Dental discs are cut from both faces while this part holds them and turns about a front-to-back axis.

Datum: crossing of the axes; x right, y rearward, z up, mm.
- Disc: rim 98 to 100 across, 10 high, its mid-height on the axis; body 95 across, up to 25 high.
- A cap with inside thread M105 x 1.5 screws on from above and must pinch the rim.
- Shafts at front and rear: flat undersides at z -10, from 60 mm (front) and 62 mm (rear) outward. M3 screws come down through them at x ±11, y ±68.5; 4 mm pins at y ±67.
- Room: frame opening 152 square; base 75 below the axis; full turns.
- The spindle also works from the underside, tilted up to 20°.
- 30 N at the disc's rim; 9 N·m if the motor stalls.
- Abrasive dust, daily brushing.
- Yearly need: 1,000.

The disc must sit on the axis, be pinched by its rim and stay open on both sides. That asks for a ring with a ledge. It is turned from stainless 303, which needs no paint on seat or thread; the lugs are then milled.

The seat is 100.2 mm across and 8 mm deep, so the rim stands 2 mm proud and the cap presses on the disc, not on the ring. The 95.2 mm bore centres the body. A 98 mm rim then rests on about 0.9 mm of ledge, but on 0.4 mm or less at two notches, 20 mm wide, beside the lugs. Seat and bore have 1 mm lead-ins.

A relief of 102.8 mm below the thread lets the tool run out. The underside flares to 108 mm for the spindle.

The lugs are 5 mm thick, tapped M3, and end 3 mm short of the frame. The 114 mm flange swings at √(57² + 15²) = 59 mm, 16 mm above the base.

CAD program (build123d, mm):

```python
"""Chuck ring."""

from build123d import *

SLIP = 0.02
DOWEL_D = 4
SEAT_D, SEAT_Z, RING_BORE = 100.2, -5, 95.2
SEAT_MOUTH, BORE_MOUTH, MOUTH_H = 101.4, 96, 1  # lead-ins for the disc's rim and body
THREAD_D = 105
RING_TOP = 3
RING_LEAD = 0.8
RELIEF_D, RELIEF_W = 102.8, 2.65
RING_D, RING_Z, RING_FLARE = 114, (-15, -10), 108  # flared below to clear the spindle
EAR_W, EAR_Y, EAR_R = 30, 73, 7
KEY_W, KEY_Y, KEY_R = 20, 48.6, 3
EAR_SCREW_X = 11
EAR_SCREW_Y = 68.5
EAR_DOWEL_Y = 67  # a dowel in each ear puts the ring on the axis
UP, DOWN = (Align.CENTER, Align.CENTER, Align.MIN), (Align.CENTER, Align.CENTER, Align.MAX)


def span(u, v, radius=0):
    """A rectangle between two pairs of limits."""
    width, height = abs(u[1] - u[0]), abs(v[1] - v[0])
    with BuildSketch(mode=Mode.PRIVATE) as sketch, Locations((sum(u) / 2, sum(v) / 2)):
        RectangleRounded(width, height, radius) if radius else Rectangle(width, height)
    return sketch.sketch


def pad(plane, face, height):
    extrude(plane * face, height, dir=plane.z_dir)


def pocket(plane, face, depth):
    extrude(plane * face, depth, dir=-plane.z_dir, mode=Mode.SUBTRACT)


def turned(profile):
    """A body of revolution about z from its (diameter, z) corners."""
    revolve(Face(Wire.make_polygon([(d / 2, 0, z) for d, z in profile])), Axis.Z)


def level(z):
    return Plane.XY.offset(z)


def ring_outline():
    with BuildSketch(mode=Mode.PRIVATE) as sketch:
        Circle(RING_D / 2)
        RectangleRounded(EAR_W, 2 * EAR_Y, 1)
        fillet([v for v in sketch.vertices() if RING_D / 4 < abs(v.Y) < RING_D / 2], EAR_R)
    return sketch.sketch


relief = RING_Z[1] + RELIEF_W
with BuildPart() as ring:
    pad(level(RING_Z[0]), ring_outline(), RING_Z[1] - RING_Z[0])
    turned([(0, RING_Z[1]), (RELIEF_D, RING_Z[1]), (RELIEF_D, relief), (THREAD_D, relief),
            (THREAD_D, RING_TOP - RING_LEAD), (THREAD_D - 2 * RING_LEAD, RING_TOP), (0, RING_TOP)])
    with Locations((0, 0, RING_TOP)):
        CounterBoreHole(RING_BORE / 2, SEAT_D / 2, RING_TOP - SEAT_Z)
    for z, d, mouth in ((RING_TOP, SEAT_D, SEAT_MOUTH), (SEAT_Z, RING_BORE, BORE_MOUTH)):
        with Locations((0, 0, z)):
            Cone(d / 2, mouth / 2, MOUTH_H, align=DOWN, mode=Mode.SUBTRACT)
    with Locations((0, 0, RING_Z[0])):
        Cone(RING_FLARE / 2, RING_BORE / 2, RING_Z[1] - RING_Z[0], align=UP, mode=Mode.SUBTRACT)
    pocket(level(SEAT_Z), span((-KEY_W / 2, KEY_W / 2), (-KEY_Y, KEY_Y), KEY_R), SEAT_Z - RING_Z[0])
    with GridLocations(2 * EAR_SCREW_X, 2 * EAR_SCREW_Y, 2, 2):
        Hole(3 / 2)
    with GridLocations(0, 2 * EAR_DOWEL_Y, 1, 2):
        Hole((DOWEL_D + SLIP) / 2)

result = ring.part
```
